Eleven small sockets end the cables that come up into a robot's cable box. They need a fixed place where a fitter can reach every plug from above, through the rear window.

Datum: y forward from the seat face, x from the midline, z up from the mounting face.

- Seat: recesses 5 mm deep on both sides of the 44 mm wide window, 66 mm across and 18 mm high, centred at z 154. M4 tapped holes at x ±26.5. A lid closes flush over them.
- Sockets: four power, four resolver, three switch. Each snaps into 2 mm sheet; body 9 × 10.8 mm, flange 12 mm wide, reaching 12 mm below the sheet's top.
- Tubes and a cable run down beside it, outside x ±24.
- A motor stands 84 mm forward of the seat.
- Each plug is pushed down with up to 20 N.
- Yearly number: 600.

Sockets made for 2 mm sheet settle the thickness. The part is one DC01 blank, laser cut, bent once and zinc plated.

Its ears, 64 × 14 mm, lie in the recesses and take two M4 screws; with button heads they stay under the lid. From there the upright rises to a shelf 42 mm wide, which passes the 44 mm window and leaves the tubes their way. The shelf reaches 60 mm forward, 24 mm short of the motor.

Each kind of plug has its own column, 13.5 mm apart, so the 12 mm flanges clear each other. Rows are 13 mm apart.

The weakest section is the rear row, where three 9.2 mm holes leave 14.4 mm of sheet. A 20 N push on the front row, 44.5 mm away, gives 93 MPa there, under the sheet's 140 MPa yield.

The part in CadQuery (millimetres):

```python
"""Connector shelf. Stays in the cable box, and holds the robot cables' sockets; every plug is reached from above, through the window.
Here y counts forward from the axis of the robot's shoulder, so the seat face lies at y = -114; x and z are the brief's."""

import cadquery as cq

CLEARANCE = {3: 3.4, 4: 4.5, 5: 5.5, 6: 6.6, 8: 9}
SNAP_BODY = (9, 10.8)
SNAP_PLAY = 0.1
BOX_BACK = -119
REBATE_HALF = 33
REBATE_H = 18
REBATE_DEPTH = 5
REBATE_SCREW_X = 26.5
REBATE_Y = BOX_BACK + REBATE_DEPTH
EAR_HALF, EAR_H, EAR_CORNER = REBATE_HALF - 1, REBATE_H - 4, 4
SHELF_EAR_Z = 154
SHELF_Z, SHELF_HALF, SHELF_FRONT, SHELF_T = 176, 21, -54, 2
SHELF_COLUMN, SHELF_ROW, SHELF_FIRST = 13.5, 13, -62                 # a column for each kind of plug, a row for each axis
POWER_SOCKETS, RESOLVER_SOCKETS, SWITCH_SOCKETS = ([(x * SHELF_COLUMN, SHELF_FIRST - k * SHELF_ROW) for k in rows]
                                                   for x, rows in ((-1, range(4)), (0, range(4)), (1, (0, 1, 3))))


def folded():
    """The bent sheet, with an inside radius of one thickness."""
    back = REBATE_Y - SHELF_T
    return (
        cq.Workplane("YZ")
        .moveTo(back, SHELF_EAR_Z)
        .lineTo(back, SHELF_Z - 2 * SHELF_T)
        .tangentArcPoint((2 * SHELF_T, 2 * SHELF_T))
        .lineTo(SHELF_FRONT, SHELF_Z)
        .lineTo(SHELF_FRONT, SHELF_Z - SHELF_T)
        .lineTo(REBATE_Y + SHELF_T, SHELF_Z - SHELF_T)
        .tangentArcPoint((-SHELF_T, -SHELF_T))
        .lineTo(REBATE_Y, SHELF_EAR_Z)
        .close()
        .extrude(SHELF_HALF, both=True)
    )


def ears(z):
    """A strip that lies in a rebate across the back window."""
    return (
        cq.Workplane("XZ", origin=(0, REBATE_Y, z))
        .rect(2 * EAR_HALF, EAR_H)
        .extrude(SHELF_T)
        .edges("|Y")
        .fillet(EAR_CORNER)
        .faces("<Y")
        .workplane()
        .pushPoints([(-REBATE_SCREW_X, 0), (REBATE_SCREW_X, 0)])
        .hole(CLEARANCE[4])
    )


snap_holes = (
    cq.Workplane("XY", origin=(0, 0, SHELF_Z))
    .pushPoints(POWER_SOCKETS + RESOLVER_SOCKETS + SWITCH_SOCKETS)
    .rect(SNAP_BODY[0] + 2 * SNAP_PLAY, SNAP_BODY[1] + 2 * SNAP_PLAY)
    .extrude(-SHELF_T)
)

result = folded().union(ears(SHELF_EAR_Z)).cut(snap_holes)
```
